Twenty-three of these sheets and one end sheet form the 12 mm long stator core of a small motor, which makes 6.9 million a year. Measured from the shaft axis, a ten-pole magnet ring with a 57 mm bore and at most 0.25 T turns round the core at up to 2,500 rpm; it is 16 mm long and overhangs the core by 2 mm at each end; at least 0.4 mm of air must remain. Inside, the core is bonded on a 25.92 mm seat with two opposite grooves, 2.6 mm wide, whose floors lie on a 12.2 mm radius. Twelve coils, each of 35 turns of 0.5 mm wire, are wound from outside over insulation up to 1.2 mm thick. The core carries 0.11 N·m and must be handled as one piece before winding.

Five pole pairs at 2,500 rpm magnetise the core at 208 Hz, which 0.5 mm electrical steel handles without the price of thinner sheet. At nearly seven million pieces, only a progressive die makes sense, and it should deliver finished stacks.

So each sheet has six half-sheared pegs, 1.22 mm across and 0.25 mm high, on every second tooth. The blanking stroke presses them into the 1.2 mm pits of the sheet before.

The rim is 56 mm across, leaving 0.5 mm of air. Even if the full 0.25 T covered a 14.7 mm tooth pitch over the magnet's whole 16 mm, a 3.6 mm tooth in the 12 mm core would see 0.25 × 14.7 × 16 / (3.6 × 12) = 1.4 T, still short of saturation. Slots run from 16.3 to 25.8 mm radius and open 2.4 mm wide for the winder.

The bore is 26 mm, which leaves 0.04 mm a side for the bond. Two 2.2 mm keys set the angle and stop 0.2 mm above the groove floors.

The model, in CadQuery:

```python
"""Stator lamination. All sheets lie the same way: the blanking stroke presses each one's half-sheared pegs into the pits of the last, and the stack leaves the die whole."""

import math
import cadquery as cq

TEETH = 12
STATOR_D = 56
STATOR_BORE = 26
LAMINATION_T = 0.5
TOOTH_W = 3.6
YOKE_R = 16.3
SHOE_R = 25.8
SLOT_OPENING = 2.4
SLOT_CORNER = 0.5
KEYS = 2
KEY_W = 2.2
KEY_R = 12.4
PEGS = 6  # interlocks, on every second tooth
PEG_R = 21
PEG_D = 1.22
PEG_H = 0.25
PIT_D = 1.2
TOOTH_PITCH = 360 / TEETH


def slot_side(inset, opening):
    """A slot lies about +x. Corners of its upper half, set in from the iron: root, tooth root, under the shoe, and at the opening."""
    half = math.radians(TOOTH_PITCH / 2)
    along, across = cq.Vector(math.cos(half), math.sin(half)), cq.Vector(math.sin(half), -math.cos(half))
    root, shoe, flank = YOKE_R + inset, SHOE_R - inset, TOOTH_W / 2 + inset
    corners = [along * root + across * flank, along * shoe + across * flank]
    return [(root / math.cos(half), 0), *((p.x, p.y) for p in corners), ((shoe - opening / 2 * math.sin(half)) / math.cos(half), opening / 2)]


def slot_cutter(inset, opening, corner):
    """One slot, with its opening, out past the stator's rim."""
    side = slot_side(inset, opening) + [(STATOR_D / 2 + 1, opening / 2)]
    return (
        cq.Workplane("XY")
        .polyline([(x, -y) for x, y in side[1:]] + side[:0:-1] + [side[0]])
        .close()
        .extrude(LAMINATION_T)
        .edges("|Z")
        .filter(lambda e: abs(e.Center().y) > opening / 2 + corner)
        .fillet(corner)
    )


def peg_places():
    return cq.Workplane("XY").polarArray(PEG_R, 0, 360, PEGS)


slot = slot_cutter(0, SLOT_OPENING, SLOT_CORNER).val()

keys = (
    cq.Workplane("XY")
    .polarArray(KEY_R + 1, 0, 360, KEYS)
    .rect(2, KEY_W)
    .extrude(LAMINATION_T)
    .edges("|Z")
    .fillet(SLOT_CORNER / 2)
)

lamination = (
    cq.Workplane("XY")
    .circle(STATOR_D / 2)
    .circle(STATOR_BORE / 2)
    .extrude(LAMINATION_T)
    .polarArray(0, TOOTH_PITCH / 2, 360, TEETH)
    .cutEach(lambda loc: slot.moved(loc))
    .union(keys)
    .union(peg_places().circle(PEG_D / 2).extrude(LAMINATION_T + PEG_H))
    .cut(peg_places().circle(PIT_D / 2).extrude(PEG_H))
)

result = lamination
```
